- Keeps rain from creeping between the street frame of a letterbox plate and the door.
- Datum: the middle of the slot.
- Frame back: flat, 300 x 66 mm, round a sleeve of 252.7 x 38.7 mm that stands 44 mm out of its middle into the door.
- Door: 260 x 46 mm cut-out, and an 11 mm hole 137.5 mm to each side.
- On the thinnest doors a female sleeve 257.3 x 43.3 mm, with corners of about 6 mm radius, pushes in over it from behind, right up to the frame.
- A round nut shank, 8.8 mm across, passes through at each hole.
- Two hand-driven screws clamp the frame; 1.2 to 1.5 mm is left between frame and door.
- Painted or lightly grained doors, -20 to 60 °C.
- It must stay on the frame until fitting, with no curing time, and should not show.
- 100,000 a year.

Hand-driven screws can close a soft foam over uneven paint, so I use closed-cell foam, which does not soak up water. Its own adhesive back holds it to the frame at once. At 2 mm thick it is squeezed by 25 to 40% in the gap given.

One stroke of a steel-rule die cuts the whole shape. The outside is 292 x 60 mm, 4 mm inside the frame's ends and 3 mm inside its long edges, so it stays hidden when squeezed.

The opening is 259.4 x 45.4 mm. That clears the female sleeve by about 1 mm a side, yet still covers the edge of the door's cut-out. The 9.5 mm holes clear the nut shanks and overlap the rims of the 11 mm door holes. The narrowest web, between opening and hole, is 3 mm, enough to handle without tearing.

The part in FreeCAD (millimetres):

```python
"""Gasket."""

import FreeCAD as App
import Part
from FreeCAD import Vector

SLEEVE_L, SLEEVE_H, SLEEVE_R = 258, 44, 6  # outside of the female sleeve, for a 260 x 46 door cut-out with an 11 hole at each fixing
FIXING_CENTRES = 275
GASKET_L, GASKET_H, GASKET_R, GASKET_T = 292, 60, 12, 2
GASKET_HOLE_D, GASKET_GAP = 9.5, 0.7  # the female sleeve's end enters the gasket on the thinnest doors
FIXINGS = [(side * FIXING_CENTRES / 2, 0) for side in (-1, 1)]


def rounded_rectangle(length, height, radius):
    """A face centred on the origin, with its corners rounded."""
    x, y = length / 2, height / 2
    cx, cy = x - radius, y - radius
    up = Vector(0, 0, 1)
    edges = [
        Part.makeLine(Vector(-cx, -y, 0), Vector(cx, -y, 0)),
        Part.makeCircle(radius, Vector(cx, -cy, 0), up, 270, 360),
        Part.makeLine(Vector(x, -cy, 0), Vector(x, cy, 0)),
        Part.makeCircle(radius, Vector(cx, cy, 0), up, 0, 90),
        Part.makeLine(Vector(cx, y, 0), Vector(-cx, y, 0)),
        Part.makeCircle(radius, Vector(-cx, cy, 0), up, 90, 180),
        Part.makeLine(Vector(-x, cy, 0), Vector(-x, -cy, 0)),
        Part.makeCircle(radius, Vector(-cx, -cy, 0), up, 180, 270),
    ]
    return Part.Face(Part.Wire(edges))


def sleeve_outline(inset):
    """The female sleeve's outside, less inset all round."""
    return rounded_rectangle(SLEEVE_L - 2 * inset, SLEEVE_H - 2 * inset, SLEEVE_R - inset)


gasket = rounded_rectangle(GASKET_L, GASKET_H, GASKET_R).extrude(Vector(0, 0, GASKET_T))
opening = sleeve_outline(-GASKET_GAP).extrude(Vector(0, 0, GASKET_T))
holes = [Part.makeCylinder(GASKET_HOLE_D / 2, GASKET_T, Vector(x, y, 0)) for x, y in FIXINGS]

result = gasket.cut([opening] + holes)
Part.show(result)
```
